Cover for an emulsion reservoir, to keep dirt out and splash in. The reservoir is a welded steel box, 310 mm from left to right and 524 mm from front to back. Its front and rear walls turn in at the top as flat lips, with bends of 6 mm outside radius.

From the middle of the box: four M5 nuts sit under the lips, at 125 mm left and right and 246 mm front and back. A 32 mm return hose drops in 60 mm to the right and 142 mm to the front. The pump can draw 25 l/min, and the box has no other opening for air. Emulsion at 40 °C; cleaned out monthly. No load beyond its own weight. Forty a year.

A flat sheet is enough here. The box's lips and ends carry it on all four sides, and nothing stands on it. I use 2 mm DC01, laser cut and painted: 310 × 518 mm weighs 2.5 kg, easy to lift off each month. It is 3 mm shorter than the box at front and back, so its edge stays inside the box's outline. The corners are rounded to 4 mm.

Four 6.5 mm holes match the nuts' nominal places, and are wide enough for a welded box. With the usual 5.5 mm, M5 screws would let the 492 mm between front and back nuts vary by only 0.5 mm, and folding and welding can shift it by about 1 mm. At 6.5 mm the holes allow 1.5 mm and still leave the screw heads a seat.

The hose hole is also the vent. At 36 mm it leaves a ring 2 mm wide round the 32 mm hose, an area of 214 mm². Even if the pump draws 25 l/min with nothing coming back, air enters at about 2 m/s, so the box can't be sucked in. The gap is still narrow enough to hold back splash.

The model, in build123d:

```python
"""Reservoir lid. The middle of the box is at x = -160, y = 442; x runs to the right, y to the back, and z up from the lid's underside."""

from build123d import *

UP = (0, 0, 1)
RIGHT = (1, 0, 0)
BACK = (0, 1, 0)
CLEAR = {4: 4.5, 5: 5.5, 6: 6.6, 8: 9, 10: 11, 12: 13.5, 16: 17.5}  # clearance holes, ISO 273
SHELF_L = 315
COVER_T = 2
RES_X0 = -SHELF_L
RES_X1 = -5
RES_Y0 = 180
RES_Y1 = 704
RES_T = 3
RETURN_AT = (-100, 300)


def corners(width, height, centre=(0, 0)):
    return [(centre[0] + i * width / 2, centre[1] + j * height / 2) for i in (-1, 1) for j in (-1, 1)]


RES_X, RES_Y = (RES_X0 + RES_X1) / 2, (RES_Y0 + RES_Y1) / 2
RES_SCREWS = corners(250, RES_Y1 - RES_Y0 - 32, (RES_X, RES_Y))


def at(point, z=UP, x=None):
    """A place: its origin, and the way its z points."""
    return Plane(point, x or (BACK if abs(z[0]) == 1 else RIGHT), z).location


def outline(points, plane=Plane.XY):
    """A closed outline; a third number rounds that corner, or chamfers it if it is negative."""
    with BuildSketch(plane) as sketch:
        with BuildLine():
            Polyline(*[p[:2] for p in points], close=True)
        make_face()
        for p in points:
            if len(p) > 2:
                (fillet if p[2] > 0 else chamfer)(sketch.vertices().sort_by_distance((p[0], p[1], 0))[0], abs(p[2]))
    return sketch.sketch


def oblong(u0, u1, v0, v1, plane=Plane.XY, radius=0):
    return outline([(u, v, radius) if radius else (u, v) for u, v in ((u0, v0), (u1, v0), (u1, v1), (u0, v1))], plane)


def drill(points, way, d, depth):
    """Holes that start at the points and go that way. Tapped holes are drawn at the thread's size."""
    with Locations(*[at(p, way) for p in points]):
        Cylinder(d / 2, depth, align=(Align.CENTER, Align.CENTER, Align.MIN), mode=Mode.SUBTRACT)


def on_z(points, z=0):
    return [(p[0], p[1], z) for p in points]


with BuildPart() as lid:
    extrude(oblong(RES_X0, RES_X1, RES_Y0 + RES_T, RES_Y1 - RES_T, radius=4), COVER_T)
    drill(on_z(RES_SCREWS), UP, CLEAR[5] + 1, COVER_T)  # wide, for the welded box's drift
    drill(on_z([RETURN_AT]), UP, 36, COVER_T)  # return hose and vent

result = lid.part
```
